A small worm drive, used three times on a track cart, has two 6201 bearings (12 × 32 × 10 mm) in one straight 32 mm bore, and this part keeps them apart. Bearings and spacer together must fill 28 mm; they go in first, and the 12 mm shaft, with a 0.5 mm chamfer on its end, is pushed through blind afterwards. The part turns with the inner rings at up to 150 rpm and must not touch the bearings outside these rings, which end at 18.4 mm diameter; an M5 end screw clamps the stack with up to 5 kN, and 30 are needed a year.

Two 10 mm bearings in 28 mm leave 8 mm for the spacer. A plain ring of that length would drop to the bottom of the 32 mm bore before the shaft arrives, and the shaft would hit its face. So I add a thin flange, 31.4 mm across and 1.5 mm thick. It holds the ring within 0.3 mm of centre, which the shaft's chamfer can pick up.

The flange stands 1 mm in from one end, clear of both outer rings. The ends are 16 mm across and bear on the inner rings only. The bore is 12.2 mm, so it slides over the shaft.

After 0.3 mm chamfers the end faces have 58 mm², but the inner rings' bores have rounded corners of up to 1 mm. At worst the faces bear only from 14 to 15.4 mm diameter, on 32 mm², and 5 kN gives 155 MPa. Stainless 303 yields at 190 MPa or more, so it takes this, and it turns well. The part is turned, bored and faced to length.

CAD program (CadQuery, mm):

```python
"""Bearing spacer."""

import cadquery as cq

COLLAR_D = 16
SHAFT_D = 12
SEAT_D = 32
SPACER_L = 8
CENTRING_PLAY, CENTRING_T, CENTRING_STEP = 0.6, 1.5, 1  # a flange keeps each bearing spacer in line until its shaft comes

d = COLLAR_D
bore = SHAFT_D + 0.2
length = SPACER_L
seat = SEAT_D
edge = 0.3

flange = (
    cq.Workplane("XY", origin=(0, 0, CENTRING_STEP))
    .circle((seat - CENTRING_PLAY) / 2)
    .extrude(CENTRING_T)
    .edges("%CIRCLE")
    .chamfer(edge)
)

spacer = (
    cq.Workplane("XY")
    .circle(d / 2)
    .extrude(length)
    .union(flange)
    .faces(">Z")
    .workplane()
    .hole(bore)
    .faces("<Z or >Z")
    .edges()
    .chamfer(edge)
)

result = spacer
```
